- Rigid outer shell of a partial hand prosthesis. It joins three mechanical fingers to a soft socket.
- Datum: middle knuckle, Y to the wrist, X across, Z to the back of the hand.
- Hand and socket inside: 90 × 45 mm at Y 64, following the wearer's scan. Thumb and little finger pass out at the sides.
- Three finger anchors, 21 mm apart, are bonded behind the front wall. Each plate is 14.5 mm wide and reaches 13.6 mm above and below its knuckle; a 4.6 mm wide hook reaches 16.3 mm below. The frame slides on over them.
- Three socket fixings, 5 mm in diameter with 9 mm washers: back at (−26, 55) and (14, 57), palm at (11, 42). Washers seat 2.6 mm above the inside face.
- Loads: 66 N on a fingertip's pad, 74 mm ahead of the knuckle; rarely 32.6 N m from a hung weight, which pulls along the hand with 880 N, 37 mm below the knuckle.
- Worn daily, often wet. 150 a year, each different.

Every frame differs, so each is laminated in carbon fibre and epoxy over its own former, printed from the scan, and painted. A frame printed straight in PA12 would need no former, but the hung weight rules nylon out, as shown below. At 1.5 g/cm³ the frame's 22.8 cm³ weigh 34 g, against 23 g in nylon.

The wall is 1.6 mm at its rear edge, where bending is low. It swells to 7.1 mm on the back at Y 36 and to 3.3 mm on the palm. For the back at Y 36 I estimate a section modulus of 520 mm³ at the crown, but only 260 mm³ at the thumb-side edge, which lies twice as far from the neutral axis. There 66 N × 110 mm gives 28 MPa. The hung weight gives at least 32.6 N m / 260 mm³ = 125 MPa, above nylon's 48, so without support from the hand a nylon frame wouldn't carry it. If the back takes the whole pull, 59 mm off its neutral axis, it sees 880 N × 59 mm / 260 mm³ = 200 MPa. So the frame is carbon fibre and epoxy, laminated to the thicknesses above with most fibres along the hand: that bears some 400 MPa, twice what the whole pull gives.

The front wall is 1.1 mm thick with a 2 mm outer round. Its three windows are 15.3 mm wide and notched down to 17 mm below the knuckle, so that the frame passes the hooks. Counterbores of 9.4 mm sink the washers, and 5.4 mm holes take the socket fixings. All these and the whole trimmed edge, at the rear and beside thumb and little finger, are cut after curing and sealed with epoxy, because bare fibres prick the skin and let in water.

The part in CadQuery (millimetres):

```python
"""Frame: the rigid outer shell, carbon fibre and epoxy over a printed former. Origin at the middle knuckle, Y to the wrist, Z to the back of the hand."""

import math
import cadquery as cq

FINGERS = {  # knuckle x and y, splay, roll
    "index": (-21, 1.5, -6, 2.5),
    "middle": (0, 0, 0, 0),
    "ring": (21, -2, 3, -0.5),
}
SEAT_R = 28
PLATE_W = 14.5
PLATE_ARC = 29
PLATE_CORNER = 2
HOOK_W = 4.6
FIT = 0.2
HAND = [  # the frame's inside: y, x from, x to, z from, z to, fullness
    (2, -26, 30, -13.5, 13.5, 8), (10, -28.5, 32, -15, 15, 7), (25, -34, 39, -18, 18, 4.2), (45, -41, 46, -19, 22, 2.9),
    (64, -45, 45, -20, 25, 2.4), (85, -45, 35, -19, 26, 2.5), (100, -44, 34, -17, 27, 2.5), (116, -41, 31, -15, 28, 2.5)]
WRIST_RISE = 3  # degrees
FRAME_T = 1.6
CROWNS = {  # back and palm: middle x, half width, and (y, height) of the swelling that bears the grip and the hung weight
    1: (-6, 36, [(2, 0), (12, 0), (23, 2.5), (36, 5.5), (56, 2.6), (74, 0), (86, 0)]),
    -1: (12, 26, [(2, 0), (12, 0), (38, 1.7), (58, 0.3), (70, 0), (86, 0)])}
CAP_END = 34
FRONT_CENTRE, FRONT_R, FRONT_T, FRONT_ROUND = (-46.1, 4.5), 40, 1.1, 2
FRAME_EDGE = [(-31, 17, 0), (-32, 19, 8), (-34, 27, 12), (-38, 39, 13), (-40, 52, 15), (-37, 66, 20), (-30, 74, 24), (-20, 79, 26), (-9, 81, 28), (5, 79, 27),
              (18, 75, 26), (26, 68, 24), (28, 59, 23), (28, 47, 22), (28, 35, 21), (29, 23, 18), (33, 16, 11), (35, 15, 0), (35, 17, -10), (36, 26, -15),
              (37, 43, -16), (32, 61, -17), (24, 74, -18), (12, 79, -20), (2, 72, -22), (-5, 57, -21), (-10, 42, -20), (-16, 29, -19), (-24, 20, -17), (-31, 17, -9)]
FRAME_SCREWS = [(-26, 55, 1), (14, 57, 1), (11, 42, -1)]  # x, y, back or palm
WASHER_D = 9
WASHER_SEAT = 2.6  # the frame's wall under a washer
NUT_D = 5


def finger_frame(finger):
    x, y, splay, roll = FINGERS[finger]
    return (cq.Location((x, y, 0), (0, 0, 1), splay) * cq.Location((0, 0, 0), (0, 1, 0), roll)
            * cq.Location(cq.Plane((0, 0, 0), (0, -1, 0), (-1, 0, 0))))


def blend(rows, x):
    """The row at x, on smooth curves through the given rows that never overshoot them."""
    rates = [[(v - u) / (b[0] - a[0]) for u, v in zip(a, b)] for a, b in zip(rows, rows[1:])]
    slopes = [rates[0], *([2 * p * q / (p + q) if p * q > 0 else 0 for p, q in zip(a, b)] for a, b in zip(rates, rates[1:])), rates[-1]]
    k = sum(row[0] <= x for row in rows[1:-1])
    h = rows[k + 1][0] - rows[k][0]
    t = (x - rows[k][0]) / h
    return [(1 + 2 * t) * (1 - t) ** 2 * a + t * (1 - t) ** 2 * h * p + t * t * (3 - 2 * t) * b + t * t * (t - 1) * h * q
            for a, b, p, q in zip(rows[k], rows[k + 1], slopes[k], slopes[k + 1])][1:]


def oval(angle, fullness):
    """A point of the unit superellipse: fullness 2 is a circle, 8 nearly a square."""
    c, s = math.cos(math.radians(angle)), math.sin(math.radians(angle))
    reach = (abs(c) ** fullness + abs(s) ** fullness) ** (-1 / fullness)
    return c * reach, s * reach


def closed_spline(points):
    return cq.Edge.makeSpline(points, periodic=True, parameters=list(range(len(points) + 1)))


def skin(point, stations, count):
    """A solid lofted through closed sections, each of count points from point(station, angle)."""
    return cq.Solid.makeLoft([
        cq.Wire.assembleEdges([closed_spline([point(station, 270 + 360 * k / count) for k in range(count)])])
        for station in stations])


def steps(start, end, count):
    return [start + (end - start) * k / count for k in range(count + 1)]


def hand_middle(y):
    return (y - HAND[1][0]) * math.tan(math.radians(WRIST_RISE))


def hand_point(y, angle, inset=0):
    left, right, palm, back, fullness = blend(HAND, y)
    across, up = oval(angle, fullness)
    high = back - hand_middle(y) if up > 0 else hand_middle(y) - palm
    return cq.Vector((left + right) / 2 + across * ((right - left) / 2 - inset), y, hand_middle(y) + up * (high - inset))


def hand_plane(y, angle, half_length=1):
    """On the hand's surface, with X towards the wrist and Z outwards."""
    along = hand_point(y + half_length, angle) - hand_point(y - half_length, angle)
    return cq.Location(cq.Plane(hand_point(y, angle), along, along.cross(hand_point(y, angle + 1) - hand_point(y, angle - 1))))


def frame_screw_places():
    places = []
    for x, y, side in FRAME_SCREWS:
        left, right, _, _, fullness = blend(HAND, y)
        across = (2 * x - left - right) / (right - left)
        places.append(hand_plane(y, math.degrees(math.atan2(side * (1 - abs(across) ** fullness) ** (1 / fullness), across))))
    return places


def frame_body():
    return skin(hand_point, steps(HAND[0][0], 86, 14), 40)


def frame_outside():
    def point(y, angle):
        place, side = hand_point(y, angle, -FRAME_T), 1 if math.sin(math.radians(angle)) > 0 else -1
        middle, half, heights = CROWNS[side]
        return place + cq.Vector(0, 0, side * blend(heights, y)[0] * max(1 - ((place.x - middle) / half) ** 2, 0))
    return skin(point, steps(HAND[0][0], 86, 14), 40)


def trim_line(points):
    """A ribbon through the walls along a closed line."""
    points = [cq.Vector(*p) for p in points]
    ways = [(p - cq.Vector(min(max(p.x, -14), 16), max(p.y, 19), hand_middle(p.y))).normalized() for p in points]
    return cq.Face.makeRuledSurface(*[closed_spline([p + w * reach for p, w in zip(points, ways)]) for reach in (-11, 7)])


def trimmed(part, points, keep):
    """What is left of a part, on the side of the point keep, when it is cut along a trim line."""
    sides = part.solids().val().split(trim_line(points)).Solids()
    return cq.Workplane(obj=min(sides, key=lambda side: (side.Center() - cq.Vector(*keep)).Length))


def ahead_of(centre, radius):
    """All that lies in front of an arc which runs across the three knuckles."""
    x, y = centre
    low, high = (x + math.sqrt(radius ** 2 - (end - y) ** 2) for end in (-22, 22))
    section = (
        cq.Workplane()
        .moveTo(low, -22)
        .lineTo(22, -22)
        .lineTo(22, 22)
        .lineTo(high, 22)
        .threePointArc((x + radius, y), (low, -22))
        .close()
        .val()
    )
    spans = {"index": (25, -8), "middle": (8, -8), "ring": (8, -25)}
    return cq.Solid.makeLoft([section.moved(finger_frame(f) * cq.Location((0, 0, z))) for f in FINGERS for z in spans[f]], True)


frame = cq.Workplane(obj=frame_outside()).cut(ahead_of(FRONT_CENTRE, FRONT_R))
frame = (
    frame.faces()
    .sort(lambda f: f.Area())[-1]
    .edges()
    .filter(lambda e: e.positionAt(0.5).y < CAP_END)
    .fillet(FRONT_ROUND)
)
frame = frame.cut(cq.Workplane(obj=frame_body()).cut(ahead_of(FRONT_CENTRE, FRONT_R - FRONT_T)))
frame = trimmed(frame, FRAME_EDGE, (0, 0, 0))

# The cured frame slides on over the anchors, so its windows are notched for their hooks
window_top = SEAT_R * math.sin(math.radians(PLATE_ARC)) + FIT
window = (
    cq.Workplane()
    .box(10, window_top + 15, PLATE_W + 0.8)
    .translate((0, (window_top - 15) / 2, 0))
    .edges("|X and <Y").fillet(1)
    .edges("|X and >Y").fillet(PLATE_CORNER)
    .union(cq.Workplane().box(10, 3, HOOK_W + 1.6).translate((0, -15.5, 0)))
)
for finger, (*_, splay, _) in FINGERS.items():
    place = finger_frame(finger) * cq.Location((-8.5, 0, 0), (0, 1, 0), -splay)
    frame = frame.cut(cq.Workplane(obj=window.val().moved(place)))

screw_hole = (
    cq.Workplane(origin=(0, 0, WASHER_SEAT + 2))
    .circle(NUT_D / 2 + FIT)
    .extrude(-6)
    .union(cq.Workplane(origin=(0, 0, WASHER_SEAT)).circle(WASHER_D / 2 + FIT).extrude(2))
)
for place in frame_screw_places():
    frame = frame.cut(cq.Workplane(obj=screw_hole.val().moved(place)))

result = frame
```
